Each forearm of a small toy robot carries a clear blue jewel, purely for looks, which a child of two will try to pick out. It sits in an oval recess of 11.8 x 6.6 mm with a flat floor in a red ABS shell; the rim stands at least 1.3 mm above the floor all round, and the shell's surface would be 2.2 mm above the floor at the middle. The jewel must survive falls of 1.37 m on a hard floor, and 200,000 are needed a year.

Nothing may stand up for a fingernail to catch, and that sets the profile. The oval is 11.4 x 6.2 mm, which leaves 0.2 mm all round. Its straight side is only about 1.2 mm high, so the edge lies below the rim all round. From there a smooth dome rises to 2.25 mm, about level with the surrounding shell, and catches the light.

Polycarbonate, tinted in the mass, is clear and does not shatter in a fall as polystyrene or acrylic might. The flat back gives the adhesive the whole oval to hold on, with 0.05 mm left for it.

In the mould the straight side lies in one half and the dome in the other. The polished dome is then free of gate marks, since the gate is on the side that the recess hides.

The model, in build123d:

```python
"""Forearm gem, drawn from the elbow: X points out of the shell, -Z to the wrist. The recess's floor lies at X = 4.7, and its middle at Z = -2."""

import math
from build123d import *

BOND = 0.05
ARM_GEM, ARM_GEM_Z, ARM_GEM_FLOOR, ARM_GEM_H = (11.4, 6.2), -2, 4.7, 2.3


def prism(face, plane, way):
    return Solid.extrude(plane * face, way)


def oval(radii, inset=0.0, start=(0, 1, 0), axis=(1, 0, 0)):
    """An ellipsoid, or the one that lies inset under it, with a small flat at each end of the axis."""
    long, first, second = (abs(Vector(radii).dot(way)) - inset for way in (Vector(axis), Vector(start), Vector(axis).cross(Vector(start))))
    angles = [math.radians(a) for a in range(-80, 81, 10)]
    return spindle([(long * math.sin(a), first * math.cos(a), second * math.cos(a)) for a in angles], start, axis)


def spindle(rows, start, axis=(0, 0, 1), ruled=False):
    """A smooth solid through elliptic sections, from rows of (length, half axis toward start, half axis across)."""
    axis, start = Vector(axis), Vector(start)
    turns = [k * math.pi / 8 for k in range(16)]
    rings = [[axis * h + start * a * math.cos(t) + axis.cross(start) * b * math.sin(t) for t in turns] for h, a, b in rows]
    return Solid.make_loft([ring(points) for points in rings], ruled)


def ring(points):
    return Wire([Edge.make_spline(points, periodic=True, parameters=list(range(len(points) + 1)))])


def arm_gem_outline(grow, x, length):
    return prism(Pos(0, ARM_GEM_Z) * Face(Wire.make_ellipse(ARM_GEM[1] / 2 + grow, ARM_GEM[0] / 2 + grow)), Plane.YZ.offset(x), (length, 0, 0))


with BuildPart() as gem:
    add(arm_gem_outline(0, ARM_GEM_FLOOR + BOND, 5))
    add(Pos(ARM_GEM_FLOOR, 0, ARM_GEM_Z) * oval((ARM_GEM_H, ARM_GEM[1] * 0.6, ARM_GEM[0] * 0.6), start=(-1, 0, 0), axis=(0, 0, 1)), mode=Mode.INTERSECT)

result = gem.part
```
